- Centres a pulley's axle bolt in the side wall of a steel tube and holds the pulley in the middle; one goes in from each side.
- Datum: the tube's outer wall face. The tube is 50 mm wide with 2 mm walls, and has a 16 mm hole for the part.
- Axle: an M10 bolt with a plain shank, tightened with a washer and a lock nut.
- Pulley: runs on a ball bearing 9 mm wide at the middle of the tube. The inner ring is 16.4 mm across; the seal outside it must not be touched.
- Load: about 525 N across each part.
- Four pulleys per machine, eight parts, 16,000 a year.
- Damp indoor air.

With 16,000 a year and a plain round shape, pressing and sintering steel powder beats turning. It asks for a straight bore and no more than one step, and the part has just that.

The spigot is 20.5 mm long, so two of them and the 9 mm bearing fill the 50 mm tube exactly. The bolt clamps the inner ring between them, and the thin walls aren't pulled in. The spigot is 15.6 mm across: it slips into the 16 mm hole and stays inside the 16.4 mm ring, off the seal.

A flange 20 mm across and 2 mm thick stops the part at the wall and carries the washer. The bore is 10.3 mm for the M10 shank.

On the 2 mm wall the load gives 525 / (15.6 x 2) = 17 MPa. The part is blackened against damp.

The part in CadQuery (millimetres):

```python
"""Bush."""

import cadquery as cq

TUBE = 50
HALF = TUBE / 2
BEARING_W = 9
BUSH_D, BUSH_SPIGOT, BUSH_BORE, BUSH_FLANGE = 20, 15.6, 10.3, 2

length = HALF - BEARING_W / 2

result = (
    cq.Workplane("XY")
    .circle(BUSH_D / 2)
    .circle(BUSH_BORE / 2)
    .extrude(BUSH_FLANGE)
    .union(
        cq.Workplane("XY")
        .circle(BUSH_SPIGOT / 2)
        .circle(BUSH_BORE / 2)
        .extrude(-length)
    )
)
```
